In a servo, the angle sensor's shaft has to follow the output gear without play, through ±96°, and must not be assembled the wrong way round. This part joins the two. From the mouth of a socket in the steel gear, the space is 2.6 mm deep and 4.8 mm across, with one flat 1.8 mm from the axis. The sensor's plastic shaft comes in from the mouth, 2.2 mm deep; it is 2.5 mm across with a flat 0.65 mm from the axis, on the same side as the socket's flat. Only the sensor's slight drag has to be carried. The part must stay in the gear when the shaft is drawn out. We need 50,000 a year.

Free play here would go straight into the measured angle, while the torque is next to nothing. A slightly springy plastic suits that, so the coupler is moulded in acetal.

Outside it copies the socket with 0.06 mm of press on the diameter, 4.86 mm, and its flat stands at 1.83 mm. That holds it in the gear and lets it in at one angle only; the chamfer shows which end goes first. It is 2.6 mm long, as deep as the socket, with a 0.3 mm chamfer on the end that enters first.

Once the coupler is pressed in, the bore is 2.52 mm with its flat at 0.75 mm, for the shaft to slide in freely. Two small ribs on that flat then reach in to 0.60 mm, to be crushed 0.05 mm by the shaft's own flat, which takes up the play. They start 0.3 mm inside the mouth and are chamfered, so that the shaft is centred before it meets them.

The part is moulded wider than that inside: the steel socket squeezes the acetal, and a ring this thick passes about the whole of its 0.06 mm of press on to the bore. Moulded at 2.52 mm, the bore would close to 2.46 mm, 0.04 mm under the shaft, which would jam. So the bore is moulded at 2.58 mm, its flat at 0.78 mm and the ribs' tips at 0.63 mm; pressed in, they come to the sizes above.

The part in OpenSCAD (millimetres):

```openscad
// Coupler. Pressed into the output gear, where its one flat lets it in at one angle only, chamfered end first. It turns the potentiometer's flatted shaft, and two crush ribs take up the play.

$fn = 96;
eps = 0.01;

CRUSH = 0.05;  // a side, on small ribs that take up play
LEAD_IN = 0.3;
BREAK = 0.1;
// the one flat faces +X
SOCKET_D = 4.8;
SOCKET_FLAT = 1.8;
SOCKET_L = 2.6;
COUPLER_PRESS = 0.06;
COUPLER_RIB_D = 0.6;
POT_SHAFT_D = 2.5;
POT_FLAT = 0.65;

// Side profiles, from x0 out to the wall at x
function blank_side(x, x0 = 0) = [
    [x0, 0],
    [x, 0],
    [x, SOCKET_L - LEAD_IN],
    [x - LEAD_IN, SOCKET_L],
    [x0, SOCKET_L]
];

function bore_side(x, x0 = 0) = [
    [x0, -eps],
    [x + 2 * BREAK + eps, -eps],
    [x, 2 * BREAK],
    [x, SOCKET_L + eps],
    [x0, SOCKET_L + eps]
];

// A turned profile, cut off by the flat's own profile
module flatted(round_side, flat_side) {
    intersection() {
        rotate_extrude() polygon(round_side);
        rotate([90, 0, 0])
            linear_extrude(2 * SOCKET_D, center = true) polygon(flat_side);
    }
}

module coupler_blank() {
    flatted(
        blank_side((SOCKET_D + COUPLER_PRESS) / 2),
        blank_side(SOCKET_FLAT + COUPLER_PRESS / 2, -SOCKET_D)
    );
}

// The socket's press closes the bore by as much again, so bore, flat and ribs are moulded wider by it
module bore() {
    flatted(
        bore_side((POT_SHAFT_D + 0.02 + COUPLER_PRESS) / 2),
        bore_side(POT_FLAT + 0.1 + COUPLER_PRESS / 2, -SOCKET_D)
    );
}

module rib() {
    r = COUPLER_RIB_D / 2;
    rotate_extrude()
        polygon([
            [0, LEAD_IN],
            [r - 2 * BREAK, LEAD_IN],
            [r, LEAD_IN + 2 * BREAK],
            [r, SOCKET_L],
            [0, SOCKET_L]
        ]);
}

union() {
    difference() {
        coupler_blank();
        bore();
    }
    for (side = [-1, 1])
        translate([POT_FLAT - CRUSH + (COUPLER_PRESS + COUPLER_RIB_D) / 2, side * COUPLER_RIB_D, 0])
            rib();
}
```
